A balancing cylinder swings on a 55 mm pin that sticks out of a robot's column, and this plate keeps it from sliding off. It lies on the pin's end face, which has three M8 threads, 18 mm deep, on a 32 mm circle. Behind it a bronze thrust washer of 80 mm outside diameter turns with 0.3 mm of play; the plate must back the whole washer and take about 1 kN of side load when the cylinder pulls a little askew. It works in dust and splashing water, and must come off to change the cylinder. Plan for 200 a year.

The plate is a plain disc, turned and parted from C45 bar and faced on its back, since the washer rubs there.

At 84 mm diameter, less the chamfer at its rim, its flat face is 82 mm wide and reaches 1 mm past the 80 mm washer all round when both are centred. The screw holes let the plate sit 0.5 mm off and the washer has 0.2 mm on the pin, 0.7 mm together, so the face backs the whole washer wherever the two sit. An 82 mm plate would leave up to 0.7 mm of the washer's edge over the chamfer. The plate reaches 14.5 mm beyond the pin, and at 10 mm thickness that short overhang hardly bends under 1 kN.

Three 9 mm holes on the 32 mm circle match the pin's threads and are drilled in a jig. An M8 × 25 screw then has 15 mm in the pin, of the 18 available. The rims are chamfered by 1 mm, and blackening adds no thickness that would take up the washer's play. It keeps rust off only while it is oiled, so the plate is oiled when it is fitted and at each service.

The part in OpenSCAD (millimetres):

```openscad
// Pivot end plate.

$fn = 192;

LEAD = 1;
CLEAR = 9;  // M8
PIVOT_PLATE = [84, 10];  // inside its chamfer the plate backs the whole washer, even off centre
PIVOT_TAPS = [32, 3, 90];  // end plate screws: pitch circle, count, start
eps = 0.01;

module circle_of(d, count, start = 0) {
    for (k = [0 : count - 1])
        rotate([0, 0, start + 360 * k / count])
            translate([d / 2, 0, 0])
                children();
}

// A disc with both ends chamfered.
module plate(d, high, lead = LEAD) {
    r = d / 2;
    rotate_extrude()
        polygon([
            [0, 0], [r - lead, 0], [r, lead],
            [r, high - lead], [r - lead, high], [0, high]
        ]);
}

difference() {
    plate(PIVOT_PLATE[0], PIVOT_PLATE[1]);

    // screws
    circle_of(PIVOT_TAPS[0], PIVOT_TAPS[1], PIVOT_TAPS[2])
        translate([0, 0, -eps])
            cylinder(d = CLEAR, h = PIVOT_PLATE[1] + 2 * eps);
}
```
